Ribbed belts take their drive from this end piece of a conveyor roller, at up to 3.5 Nm and 300 N of side pull, at about 65 °C. From the tube's end face as datum, it reaches into a 47.5 mm bore, where a drive shaft ends 29 mm in, and it must be held by the tube's rim, whose last 2.5 mm can be rolled in by 0.7 mm, and by a notch 6 mm wide and 7 mm deep; outwards, nine ISO 9982 PJ grooves, 43 mm across, have their centres from 10.3 to 29 mm, and the rail stands at 38 mm or more. Inside it sit two 15 x 32 x 9 bearings from 6 to 24 mm, then 3 mm of free room, then a cap 32.6 mm across and 5 mm long, with a 33.2 mm barb whose ledge lies 3 mm below its outer face; 50,000 a year.

Nine grooves and a bearing housing in one piece, 50,000 times a year, call for injection moulding. PA6-GF30 is stiff enough at 65 °C. Slides form the belt grooves and the lug.

The plug is 18 mm long and 47.7 mm across, 0.2 mm tight, with a tapered lead-in. Behind its 49 mm flange a groove 0.7 mm deep takes the rolled rim. A lug 5.9 mm wide and 4.5 mm long stands in the notch. At 3.5 Nm it carries about 145 N on at least 3.9 mm² of tube edge, so at most 37 MPa, before the press fit helps.

The bearing seat is bored to 31.85 mm, since draft would spoil it, and ends at a 2 mm lip. The plug is cored from behind to a wall of about 3 mm, close to the 3.5 mm between groove roots and bearings, so most of the piece cools evenly. The band between the flange and the first groove is 5.6 mm thick, cools last and may sink a little, but no belt runs on it and the seat inside it is bored afterwards. The cap's recess ends 32 mm out, 6 mm clear of the rail, with a snap groove for the barb.

The part in CadQuery (millimetres):

```python
"""Poly-V head."""

import cadquery as cq
from math import radians, tan

TUBE_L = 355
SEAT_D = 47.5
PLUG_L = 18
RIM_L, RIM_IN = 2.5, 0.7  # the tube's rolled rims
NOTCH_W, NOTCH_L, NOTCH_R = 6, 7, 2.5  # a notch in the rim takes the head's lug, against the belts' torque
FLANGE_D, FLANGE_L = 49, 5
HEAD_D, HEAD_L = 43, 32
GROOVES, GROOVE_PITCH, GROOVE_ANGLE, GROOVE_DEPTH, GROOVE_LAND, LAST_GROOVE = 9, 2.34, 40, 2.1, 0.4, 29  # ISO 9982 PJ
SEAL_D, SEAL_L, BARB, BARB_Z, BARB_GROOVE = 32.6, 5, 0.3, 2, 1.6
BIG = (15, 32, 9, 20.4)
KEY_PLAY = 0.1
PLUG_TIGHT = 0.2
BEARING_TIGHT = 0.15
IDLE_FLOAT = 3
HEAD_RECESS = SEAL_L + IDLE_FLOAT
LIP, LIP_BORE = 2, 28  # the shoulder behind a 6002
X_IDLE = TUBE_L + HEAD_L - HEAD_RECESS - 2 * BIG[2]


def section(*points):
    """Half section of a round piece, from (radius, z) corners."""
    return cq.Workplane("XZ").polyline(points).close()


def sleeve(outside, bore, length):
    return cq.Workplane("XY").circle(outside / 2).circle(bore / 2).extrude(length)


def plug_outside():
    """Corners of an end plug from its lead-in, over the groove for the tube's rim at z = 0, to its flange."""
    r = (SEAT_D + PLUG_TIGHT) / 2
    return [(r - 0.7, -PLUG_L), (r, 2 - PLUG_L), (r, -RIM_L), (r - RIM_IN, 0), (FLANGE_D / 2, 0), (FLANGE_D / 2 - 0.4, FLANGE_L)]


def plug_inside(face, recess, bearings):
    """Corners of an end plug from its face, through the seal's recess, to the floor of the bearing seat."""
    r, seat, z = SEAL_D / 2, (BIG[1] - BEARING_TIGHT) / 2, face - recess
    return [(r, face), (r, z), (seat, z - 0.6), (seat, z - bearings * BIG[2])]


def barb_groove(face):
    """Diameter and edges of the groove that an end seal snaps into"""
    ledge = face - SEAL_L + BARB_Z + 0.15
    return SEAL_D + 2 * BARB + 0.1, ledge - BARB_GROOVE, ledge


def barb_room(face):
    d, start, _ = barb_groove(face)
    return sleeve(d, SEAL_D - 1, BARB_GROOVE).translate((0, 0, start))


def circles(piece, radius, *heights):
    return piece.edges("%CIRCLE").filter(
        lambda e: abs(e.radius() - radius) < 0.01 and any(abs(e.Center().z - z) < 0.01 for z in heights)
    )


r, floor = HEAD_D / 2, X_IDLE - TUBE_L
mouth = (GROOVE_PITCH - GROOVE_LAND) / 2
root = mouth - GROOVE_DEPTH * tan(radians(GROOVE_ANGLE / 2))
cored_back = [(LIP_BORE / 2, floor), (LIP_BORE / 2 + 0.1, floor - LIP), (18.4, floor - LIP), (18.6, 3), (20.7, 1), (21.1, -PLUG_L)]

head = section(
    *plug_outside(), (r, FLANGE_L), (r, HEAD_L), *plug_inside(HEAD_L, HEAD_RECESS, 2), *cored_back
).revolve(360, (0, 0), (0, 1))
head = circles(head, FLANGE_D / 2 - 0.4, FLANGE_L).fillet(1.5)
head = circles(head, r, FLANGE_L, HEAD_L).fillet(0.8)

for z in (LAST_GROOVE - k * GROOVE_PITCH for k in range(GROOVES)):
    groove = section(
        (r, z - mouth), (r, z + mouth), (r - GROOVE_DEPTH, z + root), (r - GROOVE_DEPTH, z - root)
    ).revolve(360, (0, 0), (0, 1))
    head = head.cut(groove)
    head = circles(head, r - GROOVE_DEPTH, z - root, z + root).fillet(0.25)

head = head.cut(barb_room(HEAD_L))

# the lug for the tube's notch
lug = cq.Workplane("XY", origin=(0, SEAT_D / 2 - 1.5, NOTCH_R - NOTCH_L)).box(
    NOTCH_W - KEY_PLAY, (FLANGE_D - SEAT_D) / 2 + 1.5, NOTCH_L - NOTCH_R, centered=(True, False, False)
)
head = head.union(lug)

result = head
```
